Between a robot's wrist and its gripper we need an adapter that also carries a camera. Origin: centre of the wrist's face; X across, Y to the rear, Z up into the wrist.

The wrist has four M5 threads on a circle of 40 mm, at 45°, and 5 mm pin holes at 20 and -19 mm across. A way for cables, 22 mm wide, comes out at its centre. The gripper hangs on four round posts, 10 mm thick, with M5 threads in their ends, at 26 mm across and 19 fore and aft. The camera bracket is an upright plate, 90 mm wide; its back stands 92 mm ahead, and two M4 screws, 60 mm apart and 5 mm below the wrist's face, come through it. The clip of the cable conduit needs an M4 thread about 40 mm from the centre. Everything together weighs up to 6 kg and may pull with 120 N. The adapter must go back to the same place after removal. Number: 1,500 a year.

Repeatable refitting means pins, so two reamed 5 mm holes, 6.5 deep, take a round and a relieved pin that enter the wrist. The screws only clamp.

The plate is milled from 10 mm flat bar in 6061-T6 and anodised. Two features need that thickness. The heads of the post screws sit in hollows 5.5 mm deep in the wrist side, so the plate seats flat, and 4.5 mm remain under them. The M4 threads for the camera bracket enter the front edge, where 3 mm of metal stays on each side of them.

In plan it is 90 mm wide, like the bracket, and runs 92 mm ahead to meet it. At the back it ends 45 mm from the centre in corners of 44 mm radius, which takes off unused weight. A 20 mm hole keeps the way through the wrist open, but for 2 mm of its width, and one M4 thread at (38, -14) holds the conduit clip.

The model, in CadQuery:

```python
"""Tool plate."""

import math
import cadquery as cq

PITCH = {3: 0.5, 4: 0.7, 5: 0.8}
CLEAR = {3: 3.4, 4: 4.5, 5: 5.5}
TOOL_CIRCLE = 40
TOOL_PINS = (20, -19)
TOOL_PLATE, TOOL_WIDE, TOOL_AHEAD = 10, 90, 92
POST_SPREAD = (52, 38)
CAMERA_PLATE_SCREWS = (-30, 30)
TOOL_CLIP_AT = (38, -14)


def slope(degrees):
    return math.tan(math.radians(degrees))


def turned(corners, plane, origin):
    """A solid of revolution through corners (r, height), about the plane's second axis."""
    return cq.Workplane(plane, origin=origin).polyline(corners).close().revolve(360, (0, 0, 0), (0, 1, 0))


result = (
    cq.Workplane("XY", origin=(0, -TOOL_AHEAD, -TOOL_PLATE))
    .box(TOOL_WIDE, TOOL_AHEAD + TOOL_WIDE / 2, TOOL_PLATE, centered=(True, False, False))
    .edges("|Z and >Y")
    .fillet(44)
)

# flange side
result = (
    result.faces(">Z")
    .workplane(origin=(0, 0, 0))
    .hole(20)  # cable way
    .polarArray(TOOL_CIRCLE / 2, 45, 360, 4)
    .hole(CLEAR[5])  # flange screws
    .rarray(*POST_SPREAD, 2, 2)
    .cboreHole(CLEAR[5], 10, 5.5)  # post screws and their heads
    .pushPoints([TOOL_CLIP_AT])
    .hole(4)  # conduit clip screw
)

# pin holes
r, deep = 5 / 2, 6.5
pin_hole = [(0, 0), (r, 0), (r, -deep), (0, -deep - r * slope(20))]
for x in TOOL_PINS:
    result = result.cut(turned(pin_hole, "XZ", (x, 0, 0)))

# front: camera plate screws
r, deep = 4 / 2, 10
core, tip = r - PITCH[4] / 2, deep + 2.5 * PITCH[4]
tapped_hole = [(0, 0), (r, 0), (r, deep), (core, deep), (core, tip), (0, tip + core * slope(20))]
for x in CAMERA_PLATE_SCREWS:
    result = result.cut(turned(tapped_hole, "XY", (x, -TOOL_AHEAD, -TOOL_PLATE / 2)))
```
